A pedal binding needs a moving catch that snaps over the tail of a shoe's cleat when the rider steps down, and is wedged open when the heel twists out. It swings on a 3.9 mm pin between aluminium faces 36.6 apart, and leaves room between its supports for a sleeve 31 long and coils 9.4 across. From the pin's axis, the cleat rests on a plate 7.1 above, 15 wide at the rear, with its tail about over the pin and needing 3.4 of height; shut, the catch stops on the plate's rear edge, 3.6 behind the pin, and 18 degrees open on ledges 3.15 below it, from 6.4 to 10 behind and from 14.6 outward either side of the middle. Two spring legs, 12.9 either side of the middle, close it with up to 2,490 N mm together. A 300 N upward pull mustn't open it against 696 N mm; 400,000 a year, used in mud.

Steel C45 sheet, 1.9 mm thick, is stamped and bent in a progressive die, then hardened and tempered, since the cleat scrapes it at every step. Bends have an inner radius of 1.5 thicknesses. The ears' pin holes end only 1.1 from their bends, too near to stay round if pierced in the flat, so the die pierces them after the ears are bent, with punches that cams drive in from the sides.

Two ears, 36 over their outsides, stand on the pin with 4.1 holes. The back behind them leans forward 22 degrees when shut. At its top a lip is bent over by 76 degrees, so that an upward pull at its middle passes less than 2 mm from the pin: 300 N gives under 600 N mm.

A notch in the lip centres the tail, and a 60 degree slope round it lets the tail push the jaw back on the way in. Beside the lip, wings bent down 75 degrees stand further forward; their front edges are the cams for a twisted cleat. The lower edge is arched in the middle, but the arch is kept low, so that the ties to the ears can carry the springs.

The model, in FreeCAD:

```python
"""Jaw. Its back lies flat, outer face at z = 0 and Y up the back; the pin's axis runs along X, 7.9 above the origin."""

import FreeCAD as App
import Part
from FreeCAD import Vector
from math import atan2, degrees, radians, sin, tan

T, K = 1.9, 0.38  # thickness of cleat plate and jaw, place of the neutral fibre in a bend
PIVOT_HOLE = 4.1
JAW_BACK = 7.9
JAW_HALF = 18
JAW_FOOT = -3.6
EAR_R, EAR_TOP, JAW_R = 3.7, 4, 1.5 * T
LIP_Y, LIP_ANGLE, LIP_NECK = 7.5, 76, 7.6
WING_X, WING_ANGLE = 7.8, 75  # the wings' front edges are the cams on which a twisted cleat pushes the jaw back
ARCH = [(3.7, 2.9, 4), (11, JAW_FOOT, 1)]  # kept low, so that the ties to the ears bear the tightest setting
NOTCH = [(4, 2.9, 1.5), (2, 1.5, 1.5)]
LIP_EDGE = [(14.5, 0.1, 1), (14.5, 4.2, 1), (11.5, 4.2, 2), (7, 3, 3), *NOTCH]  # from the end of the lip's bend; the wings stand ahead of the lip
LEAD_IN, LEAD_DEPTH = 60, 1.5  # the slope round the notch, down which the cleat's tail slides


def bend_run(angle, radius):
    """Length of flat that a bend takes up."""
    return radians(angle) * (radius + K * T)


def mirrored(half):
    """A whole outline from its right half."""
    return half + [(-x, y, r) for x, y, r in reversed(half)]


def outline(corners):
    """A closed wire from corners x, y, radius."""
    points = [Vector(x, y, 0) for x, y, _ in corners]
    arcs = []  # start, middle and end of each rounded corner
    for i, (corner, (_, _, r)) in enumerate(zip(points, corners)):
        back = (points[i - 1] - corner).normalize()
        ahead = (points[(i + 1) % len(points)] - corner).normalize()
        half = back.getAngle(ahead) / 2
        middle = corner + (back + ahead).normalize() * (r / sin(half) - r)
        arcs.append((corner + back * (r / tan(half)), middle, corner + ahead * (r / tan(half)), r))

    edges = []
    for i, (start, middle, end, r) in enumerate(arcs):
        edges.append(Part.LineSegment(arcs[i - 1][2], start).toShape())
        if r:
            edges.append(Part.Arc(start, middle, end).toShape())
    return Part.Wire(edges)


def block(corner, along, across, up):
    """A box from one corner and its three sides."""
    base = [corner, corner + along, corner + along + across, corner + across, corner]
    return Part.Face(Part.makePolygon(base)).extrude(up)


def fold(sheet, a, b, angle, radius):
    """Bends up what lies left of the line from a to b, the middle of the bend."""
    run, along = bend_run(angle, radius), Vector(*b) - Vector(*a)
    up = Vector(0, 0, 1)
    across = up.cross(along).normalize()
    start = Vector(*a) - across * (run / 2)
    hinge = start + up * (T + radius)
    room = block(start - up * 20, along, across * 40, up * 40)
    zone = block(start, along, across * run, up * T)
    flange = sheet.common(room).cut(zone).translated(across * -run)
    sections = []  # across the bend, each turned to its place
    for share in (i / 8 for i in range(9)):
        shift = across * (run * share)
        piece = sheet.common(zone.translated(shift))
        section = min(piece.Faces, key=lambda face: face.CenterOfMass.dot(across))
        sections.append(section.translated(shift * -1).rotated(hinge, along, angle * share))
    widens = sections[-1].Area - sections[0].Area > 1
    if widens:
        bend = Part.makeLoft([section.OuterWire for section in sections], True)
    else:
        bend = sections[0].revolve(hinge, along, angle)
    return sheet.cut(room).fuse(bend).fuse(flange.rotated(hinge, along, angle))


def bend_pair(x, y0, y1, angle, radius):
    """Two bends along Y, which start at x and -x."""
    x += bend_run(angle, radius) / 2
    return [((x, y1), (x, y0), angle, radius), ((-x, y0), (-x, y1), angle, radius)]


def bend_across(y, half, angle, radius):
    """A bend along X, which starts at y."""
    y += bend_run(angle, radius) / 2
    return (-half, y), (half, y), angle, radius


EAR_START = JAW_HALF - T - JAW_R
EAR_END = EAR_START + bend_run(90, JAW_R)
EAR_X = EAR_END + JAW_BACK - T - JAW_R
LIP_START = LIP_Y + bend_run(LIP_ANGLE, JAW_R)
JAW_FLAT = [*ARCH, (EAR_X + EAR_R, JAW_FOOT, EAR_R), (EAR_X + EAR_R, EAR_TOP, EAR_R),
            (EAR_START - 0.6, EAR_TOP, 3), (LIP_NECK, 6.2, 1.9), (LIP_NECK, LIP_START + LIP_EDGE[0][1], 0), *[(x, LIP_START + y, r) for x, y, r in LIP_EDGE]]
LEAD_EDGE = [(2 * NOTCH[0][0] - NOTCH[1][0], 2 * NOTCH[0][1] - NOTCH[1][1], 0), NOTCH[1]]  # the notch's flanks, run on past the lip
JAW_BENDS = [*bend_pair(WING_X, LIP_START, LIP_START + 5, WING_ANGLE, JAW_R), bend_across(LIP_Y, 15, LIP_ANGLE, JAW_R),
             *bend_pair(EAR_START, -5, 5, 90, JAW_R)]

flat = Part.Face(outline(mirrored(JAW_FLAT))).extrude(Vector(0, 0, T))
# the lead-in
(end_x, end_y, _), (foot_x, foot_y, foot_r) = LEAD_EDGE
flank = Vector(end_x - foot_x, end_y - foot_y, 0)
turn = atan2(flank.y, flank.x)
centre = Vector(foot_x - foot_r * tan(turn / 2), LIP_START + foot_y + foot_r, 0)  # of the notch's rounded corner
reach = foot_r + LEAD_DEPTH / tan(radians(LEAD_IN))
slope = Part.Face(Part.makePolygon([
    centre,
    centre + Vector(0, -reach, 0),
    centre + Vector(0, -foot_r, LEAD_DEPTH),
    centre + Vector(0, 0, LEAD_DEPTH),
    centre,
]))
axis = Vector(0, 0, 1)
corner = slope.revolve(centre, axis, degrees(turn))
side = slope.rotated(centre, axis, degrees(turn)).extrude(flank)
lead = slope.extrude(Vector(-2 * centre.x, 0, 0))
for piece in (corner, side):
    lead = lead.fuse(piece).fuse(piece.mirror(Vector(0, 0, 0), Vector(1, 0, 0)))
jaw = flat.cut(lead)
for bend in JAW_BENDS:
    jaw = fold(jaw, *bend)
# the ears' holes, pierced after the bends, so that they stay round
holes = Part.makeCylinder(
    PIVOT_HOLE / 2, 2 * (JAW_HALF + 1), Vector(-JAW_HALF - 1, 0, JAW_BACK), Vector(1, 0, 0)
)
jaw = jaw.cut(holes).removeSplitter()

result = jaw
Part.show(result)
```
